Upper of two parallel plates, 38 mm apart, that hold the roots of six drone arms. Datum: hub centre; x along one arm, y to the tail, arms every 60 degrees.
1. Two clamps under the plate hold each arm, with M3 screws 72 and 99.5 mm out and 19 mm to either side. One more M3 screw stands on the arm's axis, 72 mm out.
2. Seven M3 pillars: 65 mm out at 30, 150, 210, 270 and 330 degrees, and at (±17, 88).
3. A twelve-sided wiring board, 110 mm across corners, must lift out upward.
4. A 3.6 mm cable tie holds two battery leads to a 20 mm pad below (0, 70). Hands reach the leads from the tail.
5. The cover's inside is 118 mm out at each arm and at x ±108 where y is ±37. Its two 8 mm bosses pass at (±14, -118).
6. Each arm brings 65 N m at peak.
7. 2,000 a year, at low cost.

The plate works as the top flange of the hub. Over 38 mm, 65 N m becomes 1.7 kN pushing inward at each arm, and the arms on either side of the middle add up to 3.4 kN across it. I rout the plate from 2 mm phenolic laminate, which is cheap and needs no tool of its own.

The board needs a hatch. I make it twelve-sided like the board, 113 mm across its rounded corners, which leaves about 2 mm all round. Beside it remain two strips 38 mm wide, one cut at either side of the middle by a 5 mm hole for the tie, so the mean stress is 3,400 / 142 = 24 MPa. Against 50 MPa, bending round the screws may use nearly all the rest; this needs a test.

The outline follows the cover, 230 x 218 mm. Both ends are cut back to 93 mm: the front clears the bosses, and the tail gives reach to the leads.

CAD program (CadQuery, mm):

```python
"""Top plate."""

import math
import cadquery as cq

ARMS = 6
CLAMP_BOLT = 19
CLAMP_AT = (72, 99.5)
PLATE_T = 2
PLATE_EDGE = [(24, 93), (34, 109), (40, 109)]  # a quarter's start, and how it goes on
TOP_EDGE = [(93, 80), (107, 33), (115, 26)]
HATCH_R = 57  # the power board lifts out through the top plate
STANDOFF_R, TAIL_STANDOFF = 65, (17, 88)  # between the arms; at the tail a pair, with the battery leads between them
TIE_Y = 70
TIE_T = 1.2
TIE_HOLE = 5
PAD = (20, 8)
CLEAR = {2.5: 2.7, 3: 3.4, 4: 4.5, 5: 5.5}  # clearance holes


def both_sides(half):
    return [*half, *((-x, y) for x, y in reversed(half))]


def turned(x, y, a):
    a = math.radians(a)
    return (x * math.cos(a) - y * math.sin(a), x * math.sin(a) + y * math.cos(a))


def plate_outline(quarter):
    return both_sides([*((x, -y) for x, y in quarter), *reversed(quarter)])


ARM_ANGLES = [360 / ARMS * k for k in range(ARMS)]
STANDOFFS = [turned(STANDOFF_R, 0, a + 180 / ARMS) for a in ARM_ANGLES if a + 180 / ARMS != 90] + both_sides([TAIL_STANDOFF])
CLAMP_BOLTS = [turned(r, t, a) for a in ARM_ANGLES for r in CLAMP_AT for t in (-CLAMP_BOLT, CLAMP_BOLT)]
LIMIT_SCREWS = [turned(CLAMP_AT[0], 0, a) for a in ARM_ANGLES]
HATCH = [turned(HATCH_R, 0, 15 + 30 * k) for k in range(12)]
HATCH_CORNER = 8
PLATE_CORNER = 3
TIE_X = (PAD[0] + TIE_T) / 2

hatch = cq.Workplane("XY").polyline(HATCH).close().extrude(PLATE_T).edges("|Z").fillet(HATCH_CORNER)

result = (
    cq.Workplane("XY")
    .polyline(plate_outline(PLATE_EDGE + TOP_EDGE))
    .close()
    .extrude(PLATE_T)
    .edges("|Z")
    .fillet(PLATE_CORNER)
    .cut(hatch)
    .pushPoints([*CLAMP_BOLTS, *LIMIT_SCREWS, *STANDOFFS])
    .circle(CLEAR[3] / 2)
    .cutBlind(PLATE_T)
    .pushPoints([(-TIE_X, TIE_Y), (TIE_X, TIE_Y)])
    .circle(TIE_HOLE / 2)
    .cutBlind(PLATE_T)
)
```
